A 160 N pull comes into this panel whenever its pool cleaner is carried, because it closes the rear of the body and holds the hinge of both handle and lid. With the machine hanging nose down, the pull acts square to the hinge and rearward. The hinge axis lies 154 mm behind the machine's middle at height 170; on each side a 6 mm pin, knurled to 6.24 mm over the 9 mm under its head, enters from outside, passes the handle's eye with its rubber washer between 112 and 129.5 mm from the centre line, and then the lid's ribs inside 84.5 mm. Side frames with inner faces 148 mm from the centre line offer 9.3 mm sockets, 13 mm deep, at 163 mm behind the middle, height 116, and 150 mm, height 135, with 4.2 mm screws from outside. A roller 84 mm across turns below, 150 mm behind the middle at height 42. The panel stands in full sun; 30,000 a year.

The hinge load shapes this panel more than its job as a wall. It is injection moulded in ASA for the sun, 3 mm thick but for two recesses in its outer face, which leave 1.5 mm, with a deck on top at height 147.5 that carries two knuckles for each pin, one on either side of the handle's eye.

Each pin takes 80 N, and about 60% of it, 48 N, falls on the outer knuckle, which stands 22.5 mm above the deck. A plain 4 mm stalk 9.5 mm wide would see 48 × 22.5 / 25 = 43 MPa, close to what ASA bears. Two ribs that spread to 23.5 mm at the deck keep it to about 6 MPa or less.

From the deck the load runs into ears 3.6 mm thick at the panel's sides, joined on a 3 mm radius, and through pegs into the frames. Gussets under the deck back the knuckles. Slides in the mould form pegs and pin bores. The bores are 6.15 mm, so the pin slides in until its knurl, 0.09 mm larger than the bore, presses into the outer knuckle and holds it there.

CAD program (CadQuery, mm):

```python
"""Rear panel, drawn with x across the machine from its centre line, y up from the ground and z rearward from the machine's middle."""

import math
import cadquery as cq

HINGE_X, HINGE_H = -154, 170
WALL = 3
DRAFT = 0.6
PILOT = 3.3
BOSS = 9
LEAD_IN = 0.5
FRAME_Z = 148
PANEL_SCREWS = [(163, 116), (150, 135)]
PEG_Z = 161
PANEL_FACE = [(76, 187.5), (85, 187, 20), (120, 178, 60), (160, 162)]  # height, z
PANEL_FOOT = 81
PANEL_BACK = 135
DECK_H = 147.5
DECK_X = 139
RETURN = 10
PANEL_RECESS = [(76, 96, 3), (136, 96, 3), (136, 119, 3), (76, 119, 3)]
PIN_D = 6
PIN_END = 139
KNUCKLE_R = 7
KNUCKLE_HOLE = PIN_D + 0.15
KNUCKLES = [(85, 111.8), (129.5, PIN_END)]
KNUCKLE_RIB, KNUCKLE_TOE, KNUCKLE_HEEL = 6, 11, 12.5  # from the hinge's axis: a rib's edge, and its foot ahead and behind on the outer knuckles
REAR_EAR_T, REAR_EAR_R = 3.6, 3


def tan(degrees):
    return math.tan(math.radians(degrees))


def box(x0, x1, y0, y1):
    return [(x0, y0), (x1, y0), (x1, y1), (x0, y1)]


def moved_in(points, inset):
    """Corners moved to the left of their way, which is inward on an anticlockwise outline."""
    spots, out = [cq.Vector(p[0], p[1]) for p in points], []
    for k, spot in enumerate(spots):
        ways = [(spot - spots[k - 1]).normalized(), (spots[(k + 1) % len(spots)] - spot).normalized()]
        left = [cq.Vector(-way.y, way.x) for way in ways]
        out.append(spot + (left[0] + left[1]) * (inset / (1 + left[0].dot(left[1]))))
    return out


def outline(points, workplane, inset=0):
    """A closed wire through corners (x, y, corner radius), drawn in by inset."""
    if sum(a[0] * b[1] - b[0] * a[1] for a, b in zip(points, points[1:] + points[:1])) < 0:
        points = points[::-1]
    spots, corners = moved_in(points, inset), []
    for k, spot in enumerate(spots):
        come, go = (spot - spots[k - 1]).normalized(), (spots[(k + 1) % len(spots)] - spot).normalized()
        turn = math.atan2(come.cross(go).z, come.dot(go))
        radius = max(points[k][2] - inset * math.copysign(1, turn), 0.3) if points[k][2:] and points[k][2] else 0
        back = radius * math.tan(abs(turn) / 2)
        corners.append((spot - come * back, spot + go * back, radius))
    last = corners[-1][1]
    wire = workplane.moveTo(last.x, last.y)
    for start, end, radius in corners:
        wire = wire.lineTo(start.x, start.y)
        if radius:
            wire = wire.tangentArcPoint((end.x, end.y), relative=False)
    return wire.close()


def drafted(points, z0, z1, draft=DRAFT, inset=0):
    """An extrusion from z0 that narrows toward z1."""
    wires = [outline(points, cq.Workplane("XY", origin=(0, 0, z)), inset + abs(z - z0) * tan(draft)).val() for z in (z0, z1)]
    return cq.Workplane(obj=cq.Solid.makeLoft(wires, True))


def turned(points):
    return outline(points, cq.Workplane("XZ")).revolve(360, (0, 0, 0), (0, 1, 0))


def sideways(shape, side, h, z):
    """Lays a turned shape along x, pointing to one side, at a height and z."""
    return shape.rotate((0, 0, 0), (0, 1, 0), side * 90).translate((0, h, z))


def pilot(diameter, mouth, end):
    """A cored hole for a thread-forming screw, with its lead-in."""
    lead = math.copysign(LEAD_IN, end - mouth)
    return turned([(0, mouth), (diameter / 2 + LEAD_IN, mouth), (diameter / 2, mouth + lead), (diameter / 2 - abs(end - mouth) * tan(0.55), end), (0, end)])


def peg():
    """Stands out from the panel's side, finds its socket in the side frame, and takes a screw from outside."""
    r = BOSS / 2
    return turned([(0, FRAME_Z - 1), (r, FRAME_Z - 1), (r - 0.15, PEG_Z - LEAD_IN), (r - 0.15 - LEAD_IN, PEG_Z), (0, PEG_Z)])


def peg_pilot():
    return pilot(PILOT + 0.1, PEG_Z, FRAME_Z - 1)


def rib(x, y0, y1, z0, z1, thickness=2):
    return drafted(box(x - thickness / 2, x + thickness / 2, y0, y1), z0, z1)


def across(points, half, inset=0):
    """A profile of heights and z, extruded to both sides of the centre line."""
    return outline(points, cq.Workplane("YZ", origin=(-half, 0, 0)), inset).extrude(2 * half)


def behind_panel(depth):
    """All that lies more than depth behind a panel's face."""
    return across([(40, 100), (40, PANEL_FACE[0][1] + 2), *PANEL_FACE, (200, 146), (200, 100)], 200, depth)


def panel_form(inset):
    return behind_panel(inset).intersect(drafted(box(-160, 160, PANEL_FOOT - 0.5, DECK_H), PANEL_BACK - inset, 195, inset=inset))


def panel_hollow():
    """The panel's hollow, with every edge rounded but those of its open end."""
    form = panel_form(WALL).intersect(drafted(box(WALL - FRAME_Z - 0.4, FRAME_Z - WALL + 0.4, 0, 200), 130, 195))

    def sharp(edge):
        # the edges across the face between its two ends are smooth
        spot = edge.Center()
        return spot.z > PANEL_BACK - WALL + 0.1 and (abs(spot.x) > 1 or not 85 < spot.y < DECK_H - 4.5)

    return form.edges().filter(sharp).fillet(WALL / 2)


def panel_shell(back):
    between_frames = across(box(0, 200, 100, 200), FRAME_Z)
    shell = panel_form(0).intersect(between_frames).cut(panel_hollow()).cut(back)
    for side in (-1, 1):
        ear = across([(108.4, 156, 3), (108, 178), (120, 175.5), (143, 166), (142.6, 143, 4), (128, 143, 4)], 200)
        ear = ear.intersect(drafted(box(*sorted((side * (FRAME_Z - WALL - 0.4), side * 160)), 0, 200), 180, 135))
        shell = shell.union(ear.intersect(between_frames))
        shell = shell.cut(drafted([(side * x, h, r) for x, h, r in PANEL_RECESS], 188, 173, 6, -1).cut(behind_panel(1.5)))
        for z, h in PANEL_SCREWS:
            shell = shell.union(sideways(peg(), side, h, z))
        for z, h in PANEL_SCREWS:
            shell = shell.cut(sideways(peg_pilot(), side, h, z))
    return shell


def behind_rear_panel():
    return behind_panel(RETURN).cut(across(box(DECK_H - 5, 210, DECK_X, 200), 210))


def hinge_bore(side):
    """Through the two knuckles of one side, countersunk where the pin comes in."""
    r, start = KNUCKLE_HOLE / 2, KNUCKLES[0][0] - 2
    bore = turned([(0, start), (r, start), (r, PIN_END - LEAD_IN), (r + LEAD_IN, PIN_END), (r + LEAD_IN, FRAME_Z + 1), (0, FRAME_Z + 1)])
    return sideways(bore, side, HINGE_H, -HINGE_X)


def rear_ear(side):
    """Runs out to the deck's edge and into its underside on a radius: the cleaner hangs from this corner when it is carried."""
    inner, under = FRAME_Z - REAR_EAR_T, DECK_H - WALL - 0.3
    section = [(160, 100), (inner, 100), (inner, under, REAR_EAR_R), (inner - REAR_EAR_R - 0.5, under), (inner - REAR_EAR_R - 0.5, DECK_H - 1), (160, DECK_H - 1)]
    plate = across([(108.4, 156, 3), (108, 178), (DECK_H, 178), (DECK_H, DECK_X), (122.5, DECK_X, 4)], FRAME_Z)
    return drafted([(side * x, h, *r) for x, h, *r in section], 178, DECK_X).intersect(plate).intersect(behind_panel(WALL / 2))


def knuckle_ribs(xs, flared):
    """Across a knuckle's stalk; on the outer knuckles, which take most of the handle's pull, they spread toward the deck."""
    foot, top, reach = DECK_H - 2, HINGE_H - 4, KNUCKLE_HEEL + 1 if flared else KNUCKLE_RIB
    ribs = [rib(x, foot, top, -HINGE_X, -HINGE_X + way * reach) for x in xs for way in (-1, 1)]
    if not flared:
        return ribs
    flare = [(foot, -KNUCKLE_TOE), (DECK_H - 0.5, -KNUCKLE_TOE), (DECK_H + 6.5, -KNUCKLE_RIB, 8), (top, -KNUCKLE_RIB),
             (top, KNUCKLE_RIB), (DECK_H + 11.5, KNUCKLE_RIB, 15), (DECK_H - 0.5, KNUCKLE_HEEL), (foot, KNUCKLE_HEEL)]
    return [one.intersect(across([(h, z - HINGE_X, *r) for h, z, *r in flare], FRAME_Z)) for one in ribs]


panel = panel_shell(behind_rear_panel())
for side in (-1, 1):
    panel = panel.union(rear_ear(side))
panel = panel.cut(across([(DECK_H - 0.18, -HINGE_X), (DECK_H - 0.4, DECK_X - 1), (160, DECK_X - 1), (160, -HINGE_X)], 200))
under_deck = across([(DECK_H - 1.5, DECK_X + 2), (DECK_H - 3.5, DECK_X + 2), (DECK_H - 19, 176), (DECK_H - 1.5, 176)], 200).intersect(behind_panel(WALL / 2))
for a, b in KNUCKLES:
    for x0, x1 in ((a, b), (-b, -a)):
        for x in (x0 + 2, x1 - 2):
            panel = panel.union(under_deck.intersect(rib(x, 120, 150, 177, DECK_X, 2.4)))  # gussets
        barrel = [(0, x0 - 1), (KNUCKLE_R - 1.8, x0 - 1), (KNUCKLE_R, x0 + 0.8), (KNUCKLE_R, x1 - 0.8), (KNUCKLE_R - 1.8, x1 + 1), (0, x1 + 1)]  # its chamfers lead the washer in
        knuckle = sideways(turned(barrel), 1, HINGE_H, -HINGE_X)
        knuckle = knuckle.union(across(box(DECK_H - 2, HINGE_H, -HINGE_X - 2, -HINGE_X + 2), 150))
        sides = drafted(box(x0, x1, 100, 200), -HINGE_X, -HINGE_X + 9).union(drafted(box(x0, x1, 100, 200), -HINGE_X, -HINGE_X - 9))
        knuckle = knuckle.intersect(sides)
        for one in knuckle_ribs((x0 + 2, x1 - 2), flared=b == PIN_END):
            knuckle = knuckle.union(one)
        panel = panel.union(knuckle)
for side in (-1, 1):
    panel = panel.cut(hinge_bore(side))

result = panel
```
